A bracket is wanted to hang a 1.8 kg spray gun from a round adapter on a robot's tool face. Take the middle of the tool face as origin: x forward, d straight out from the face.

The adapter's outer face is at d = 12 and is 63 across. Three M4 screws come through it at x = −20, 0 and 20, in one row, and reach 8.5 mm past it. The gun's backbone is a flat 5 mm plate, parallel to x and d, 5 mm beside the row's plane. It has M4 threads at (x, d) = (14, 46), (46, 48), (14, 63) and (46, 63).

The gun's cover starts at about d = 30 near x = 3 and slopes back toward the tool face ahead of that, to about d = 13 at x = 37. To let the bracket in, it has a gap from x = 3 to 37, which reaches 11.5 mm out from the backbone's face on the screws' side.

Allow for 41 N m in any direction when a wrist brake catches. Fifty a year, in disinfectant mist.

Backbone and screw row lie in parallel planes 5 mm apart, so a flat plate 10 mm thick does the job without a bend: one face lies on the backbone, and the row enters the middle of its edge. I laser-cut it from 6061-T6, with 0.5 mm left on the edge at the adapter. That edge is then milled square, as a cut one leans a little and would tilt the gun and bend the screws. Last I drill and tap the plate in a jig and anodise it.

At the adapter the plate runs from x = −25 to 27, wide enough for all three M4 threads, which are 10 deep. At d = 27 its back edge steps forward to x = 6, so it enters the cover's gap with 3 mm to spare. Inside, it widens to x = 54 to reach the four 4.5 mm holes.

Sideways bending is the hard case. The neck is about 41 mm wide: 41,000 / (41 × 10² / 6) = 60 MPa, well under the alloy's yield. At the edge the screws have only half the thickness as a lever: 41,000 / 5 / 3 = 2.7 kN each, which M4 screws of class 80 carry.

CAD program (FreeCAD, mm):

```python
"""Gun lug. A plate from the adapter down to the backbone. y is -d, and the face at z = 0 lies on the backbone."""

import FreeCAD as App
import Part
from FreeCAD import Vector

PITCH = {2: 0.4, 2.5: 0.45, 3: 0.5, 4: 0.7, 5: 0.8, 6: 1, 8: 1.25, 12: 1.5}
CLEAR = {2: 2.4, 2.5: 2.9, 3: 3.4, 4: 4.5, 5: 5.5, 6: 6.6, 8: 9}
ADAPTER_T = 12
LUG_T, LUG_HALF, LUG_BACK, LUG_FRONT, LUG_END = 10, 25, 6, 54, 70  # forward and down from the tool face's middle
LUG_HOLES, LUG_THREADS, LUG_TAP = ((14, 46), (46, 48), (14, 63), (46, 63)), (-20, 0, 20), 10


def rounded(outline, thickness):
    """A plate on z = 0 through corners (x, y, radius)."""
    points = [Vector(x, y, 0) for x, y, r in outline]
    plate = Part.Face(Part.makePolygon(points + points[:1])).extrude(Vector(0, 0, thickness))
    for x, y, r in outline:
        if r:
            middle = Vector(x, y, thickness / 2)
            plate = plate.makeFillet(r, [e for e in plate.Edges if e.CenterOfMass.distanceToPoint(middle) < 1e-3])
    return plate


def tap_drill(m):
    return round(m - PITCH[m], 2 if m < 3 else 1)


def tapped(m, deep):
    """A blind tapped hole below z = 0: the thread, and two pitches of core hole under it."""
    end = -deep - 2 * PITCH[m]
    core = tap_drill(m) / 2
    tip = 0.3 * tap_drill(m)
    thread = Part.makeCylinder(m / 2, deep, Vector(0, 0, -deep))
    drill = Part.makeCylinder(core, 2 * PITCH[m], Vector(0, 0, end))
    point = Part.makeCone(0, core, tip, Vector(0, 0, end - tip))
    return thread.multiFuse([drill, point]).removeSplitter()


def lug_outline():
    return [(-LUG_HALF, -ADAPTER_T, 0), (-LUG_HALF, -27, 3), (LUG_BACK, -27, 3), (LUG_BACK, -LUG_END, 6), (LUG_FRONT, -LUG_END, 6),
            (LUG_FRONT, -32, 6), (LUG_HALF + 2, -ADAPTER_T, 0)]


lug = rounded(lug_outline(), LUG_T)
for ahead, down in LUG_HOLES:
    lug = lug.cut(Part.makeCylinder(CLEAR[4] / 2, LUG_T + 2, Vector(ahead, -down, -1)))
for x in LUG_THREADS:
    place = App.Placement(Vector(x, -ADAPTER_T, LUG_T / 2), App.Rotation(Vector(1, 0, 0), -90))
    lug = lug.cut(tapped(4, LUG_TAP).transformed(place.toMatrix()))

result = lug
Part.show(result)
```
